- Carries the ring magnet of a speed sensor on a servo motor's shaft, at up to 6,000 rpm.
- Datum: the hub's front face, z = 0, which presses on a bearing's inner ring, 17 to 24 mm across. It must not touch the outer ring.
- Shaft: 13.97 mm. A key 3 mm wide stands up to 8.2 mm from the axis and begins at z 15.5.
- A fixed wall with a 30 mm hole surrounds the hub at z 2 to 5.
- Magnet: bore 25, outside 36, 8 long, at z 12 to 20. It is magnetised through its thickness, so its flux returns on the inside. Its poles are set from the keyway, after gluing.
- At z 27 the next hub presses on it, 22 mm across; one nut clamps both. A fixed plate with a 28 mm bore begins there.
- 3,000 a year.

The magnet needs iron inside it for its return flux, which rules out aluminium. Free-cutting steel, turned from bar, gives that and holds the bores true; 5.5 mm of it lies between shaft and magnet.

The nose is 22 across, so it bears on the bearing's inner ring only and clears the wall's hole by 4 mm all round. A collar of 28, 3 mm long, stops the magnet at z 12. The seat is 24.92, which leaves 0.04 mm all round for glue.

Behind the magnet the seat runs on to z 27, so the clamping force goes through steel and never through the brittle ring. It ends where the fixed plate begins.

The keyway runs the full length, so the hub slides on from the rear and the magnetising fixture can locate in it. Its floor is 8.5 from the axis, 0.3 clear of the key.

CAD program (FreeCAD, mm):

```python
"""Tacho hub."""

import FreeCAD as App
import Part
from FreeCAD import Vector

REAR_BEARING, REAR_BEARING_AT = (17, 40, 12), 205  # 6203, the floating bearing
REAR_BEARING_END = REAR_BEARING_AT + REAR_BEARING[2]
RESIN = 0.04
HUB_KEY = (3, 16, 1.8)
KEY_ROOM = 0.3
HUB_SEAT_D = 14
TACHO_AT, TACHO_SHEETS, TACHO_SHEET = 228, 20, 0.5
TACHO_LENGTH = TACHO_SHEETS * TACHO_SHEET
TACHO_MAGNET = (25, 36, 8)
HUB_NOSE_D = 22
POSITION_HUB_AT = 244


def section(contour):
    points = [Vector(x, 0, z) for x, z in contour]
    return Part.Face(Part.makePolygon(points + points[:1]))


def stepped(steps):
    """The contour of shaft steps, each with its lead-in chamfer."""
    return [p for d, a, b, lead in steps for p in ((d / 2 - lead, a), (d / 2, a + (lead if b > a else -lead)), (d / 2, b))]


def keyway_floor(key, d):
    """How far from the axis the keyway in a hub ends."""
    return d / 2 - key[2] + key[0] + KEY_ROOM


TACHO_MAGNET_AT = TACHO_AT + (TACHO_LENGTH - TACHO_MAGNET[2]) / 2
TACHO_HUB_LENGTH, TACHO_SHOULDER = POSITION_HUB_AT - REAR_BEARING_END, TACHO_MAGNET_AT - REAR_BEARING_END
TACHO_HUB_REAR = stepped([(TACHO_MAGNET[0] - 2 * RESIN, TACHO_HUB_LENGTH, TACHO_SHOULDER, 0.6), (TACHO_MAGNET[0] + 3, TACHO_SHOULDER, TACHO_SHOULDER - 3, 0.3)])
TACHO_HUB_FRONT = stepped([(HUB_NOSE_D, 0, TACHO_SHOULDER - 3, 0.4)])
front = TACHO_HUB_FRONT
rear = TACHO_HUB_REAR

r, length = HUB_SEAT_D / 2, rear[0][1]
profile = section([*front, *rear[::-1], (r + 0.6, length), (r, length - 0.6), (r, 0.6), (r + 0.6, 0)])
hub = profile.revolve(Vector(0, 0, 0), Vector(0, 0, 1), 360)
keyway = Part.makeBox(keyway_floor(HUB_KEY, HUB_SEAT_D), HUB_KEY[0], length, Vector(0, -HUB_KEY[0] / 2, 0))  # JS9
hub = hub.cut(keyway).removeSplitter()

result = hub
Part.show(result)
```
